- Closes the back of a cabinet 965 mm wide and 2,032 mm high, and vents the electronics above z 1,922.
- Datum: centreline and floor; x to the right seen from the front, z up. The cabinet's underside is at z 72.
- Side flanges have fixing points at x ±462, z 120 to 1,960 in steps of 460. Cross members have them at x −220, 0 and 220, z 100 and 1,905.
- The top cover needs a fixing at x 0, 26.5 mm in from the back.
- Passing through: water stem in a 22 mm grommet (−250, 171); 22 mm hexagon pipe fittings (−314, 104) and (314, 87); gas fitting, 10 mm (−200, 1,952); mains inlet 28 × 21 (400, 1,975); alarm jack 24 × 24 (−270, 1,952).
- Protective earth: an M4 self-clinching stud at (−390, 1,950), pointing forward, bonds the panel to the cabinet.
- Dry room; carries no structural load.
- 400 a year.

With little load and a dry room, 1.2 mm DC01 with powder coat is enough, and cheap for nearly 2 m² of sheet.

The vents decide the process. I want 56 slots of 40 × 5 mm, about 109 cm² open, high up where warm air collects. A turret punch makes them with one standard tool, one hit each. The webs between them are 5 mm or more, well over one thickness, so the sheet stays flat.

The top edge is folded forward by 40 mm. It stiffens the vented strip and gives the cover its screw hole. The fixing holes at the sides and cross members are 5 mm, clear for M4 and 4.2 mm screws.

The two pipe fittings pass through notches 28 mm wide, open at the bottom edge. The water stem, gas fitting, inlet and jack have closed openings to their own sizes.

The panel carries the mains inlet, so it has to be earthed. A 4 mm hole takes the M4 earth stud, and the stud and the sheet around it are masked from the powder coat, so that the ring terminal seats on bare metal.

The model, in build123d:

```python
"""Back panel."""

from math import radians, tan
from build123d import *

UP, DOWN, FRONT, BACK, LEFT, RIGHT = (0, 0, 1), (0, 0, -1), (0, -1, 0), (0, 1, 0), (-1, 0, 0), (1, 0, 0)
CUT, HANDS = Mode.SUBTRACT, (-1, 1)
CLEAR, PILOT = 5, 3.2  # holes for 4.2 tapping screws
WIDTH = 965
DEPTH = 737
HEIGHT = 2032
UNDER = 72
SKIN = 1.2
FLANGE = 40
SIDE, REAR = WIDTH / 2, DEPTH - SKIN
INSET = SIDE - FLANGE - 0.5  # half the width between the side flanges
BASE_T = 3
DECK_T, DECK_TOP = 2, 1922  # component mount
VENT = (40, 5)
VENT_Z = 1990
DRAIN_X = 314
DRAIN_Z = 93
DRAIN_FALL, FITTING_GAP = 0.5, 28  # degrees toward the back; the back panel's notches pass the pipe fittings
LINER_T = 1
LINER_Y = (20, 687)
LINER_Z = (125, 1870)
BACK_WALL = LINER_Y[1] - LINER_T
BUSHING_D = 22
FLOAT_Z = 171
OVERFLOW_AT = (-DRAIN_X, 570)
OUTFALL_Z = 104
DOOR_W = 916
DOOR_Y = -35
RAIL_VOID = (3, 19.5)
DOOR_EARTH_Z = 1600
HEAD_Z = (1807, 2014)
SOCKET_BODY = (24, 24, 22)
INLET_BODY = (28, 21, 45)
PLATE_T = 4
PLATE_GAP = 5
PLATE_TOP = LINER_Z[1] + PLATE_GAP + PLATE_T
RELAYS = ("Air relay", "Water relay", "Door relay")
UNITS = {"Power supply": ((-80, 150), (51, 78, 28)), **{name: ((76 * k, 150), (45, 58, 28)) for k, name in enumerate(RELAYS)},
         "Terminal block": ((275, 150), (110, 22, 18)), "Outlet fuse": ((355, 200), (14, 45, 20)), "Accessory fuse": ((420, 60), (14, 45, 20)),
         "Door fuse": ((440, 130), (14, 45, 20)), "Capacitor": ((-70, 520), (38, 20, 30)), "Gas valve": ((-200, 480), (30, 30, 55)),
         "Limit relay": ((190, 255), (30, 30, 28))}  # place, size
VALVE_PORT = 30
BAY_Z = 1965


def seats(out, points):
    """Places whose z axis points out of the work, as a screw's does."""
    return [Plane(p, x_dir=BACK if out[0] else RIGHT, z_dir=out).location for p in points]


WATER = seats(FRONT, [(-250, BACK_WALL, FLOAT_Z), (-370, BACK_WALL, 146)])  # float valve, float switch
OUTFALL = seats(BACK, [(OVERFLOW_AT[0], DEPTH, OUTFALL_Z)])[0]
WATER_INLET = seats(BACK, [(WATER[0].position.X, DEPTH, FLOAT_Z)])[0]
DRAIN, DRAIN_OUT = seats(BACK, [(DRAIN_X, -SKIN, DRAIN_Z), (DRAIN_X, DEPTH, DRAIN_Z - DEPTH * tan(radians(DRAIN_FALL)))])
EARTHS = [(piece, seats(way, [at])[0], wall) for piece, way, at, wall in [  # earth studs, from the far face of each piece
    ("Component mount", UP, (435, 650, DECK_TOP - DECK_T), DECK_T), ("Hinge stile", LEFT, (DOOR_W / 2, DOOR_Y, DOOR_EARTH_Z), RAIL_VOID[0]),
    ("Header", UP, (270, -45, HEAD_Z[0]), SKIN), ("Component mount", UP, (-380, 610, DECK_TOP - DECK_T), DECK_T),
    ("Left side", FRONT, (-462, REAR, 2000), SKIN), ("Right side", FRONT, (462, REAR, 2000), SKIN),
    ("Back panel", FRONT, (-390, DEPTH, 1950), SKIN), ("Top cover", DOWN, (-330, 600, HEIGHT + SKIN), SKIN),
    ("Blower plate", UP, (325, 595, PLATE_TOP - PLATE_T), PLATE_T), ("Base", UP, (372, 660, UNDER), BASE_T), ("Upper rail", BACK, (270, 0, 1990), SKIN)]]
STUDS = [place for _, place, _ in EARTHS]
INLET, GAS_INLET, ALARM_JACK = seats(BACK, [(400, DEPTH, BAY_Z + 10), (UNITS["Gas valve"][0][0], DEPTH, DECK_TOP + VALVE_PORT), (-270, DEPTH, DECK_TOP + VALVE_PORT)])
BASE_SCREWS = [p for s in HANDS for p in seats((s, 0, 0), [(s * SIDE, 48 + 80 * k, 100) for k in range(9)])] + seats(BACK, [(x, DEPTH, 100) for x in (-220, 0, 220)])
BACK_SCREWS = seats(BACK, [(s * 462, DEPTH, 120 + 460 * k) for s in HANDS for k in range(5)] + [(x, DEPTH, 1905) for x in (-220, 0, 220)])
COVER_SCREWS = seats(UP, [(x, DEPTH / 2 + y, HEIGHT + SKIN) for x, y in [(s * 458, y) for s in HANDS for y in (-310, 0, 310)] + [(0, -342), (0, 342)]])


def block(xs, ys, zs, mode=Mode.ADD):
    with Locations((min(xs), min(ys), min(zs))):
        Box(*(abs(b - a) for a, b in (xs, ys, zs)), align=Align.MIN, mode=mode)


def about(size, middle=0):
    return middle - size / 2, middle + size / 2


def holes(places, d, reach=10, within=Location()):
    with Locations(*[within.inverse() * p for p in places]):
        Cylinder(d / 2, 2 * reach, mode=CUT)


def window(place, size, reach=3):
    with Locations(place):
        Box(size[0], size[1], 2 * reach, mode=CUT)


def fold(axis, span, corners, t, radius=None):
    """Bent sheet along an axis, through its outer corners; the inner radius is one thickness unless given."""
    plane = {"X": Plane.YZ.offset(span[0]), "Y": Plane.XZ.offset(-span[1]), "Z": Plane.XY.offset(span[0])}[axis]
    a, b, c = map(Vector, corners[:3])
    outer = [Vector(p) for p in (corners if (b - a).cross(c - b).Z > 0 else corners[::-1])]
    left = [Vector(UP).cross(q - p).normalized() for p, q in zip(outer, outer[1:])]
    inner = [p + (m + n) * t / (1 + m.dot(n)) for p, m, n in zip(outer, left[:1] + left, left + left[-1:])]
    with BuildSketch(plane) as section:
        Polygon(*outer, *inner[::-1], align=None)
        for points, r in (outer, (radius or t) + t), (inner, radius or t):
            fillet([section.vertices().sort_by_distance(p)[0] for p in points[1:-1]], r)
    extrude(section.sketch, span[1] - span[0], dir=plane.z_dir)


with BuildPart() as p:
    block(about(WIDTH - 4 * SKIN), (REAR, DEPTH), (UNDER, HEIGHT - 2 * SKIN))
    fold("X", (-INSET, INSET), [(DEPTH, UNDER), (DEPTH, HEIGHT), (DEPTH - FLANGE, HEIGHT)], SKIN)
    with BuildSketch(seats(BACK, [(0, DEPTH, VENT_Z)])[0]):
        with GridLocations(VENT[0] + 10, 2 * VENT[1], 14, 4):
            SlotOverall(*VENT)
    extrude(amount=-SKIN, mode=CUT)
    holes(BACK_SCREWS + BASE_SCREWS, CLEAR)
    holes(COVER_SCREWS, PILOT)
    holes([WATER_INLET], BUSHING_D)
    for x, _, z in OUTFALL.position, DRAIN_OUT.position:
        block(about(FITTING_GAP, x), (REAR, DEPTH), (UNDER, z + FITTING_GAP / 2), CUT)
    holes([STUDS[6]], 4)
    holes([GAS_INLET], 11)
    window(INLET, INLET_BODY)
    window(ALARM_JACK, SOCKET_BODY)

result = p.part
```
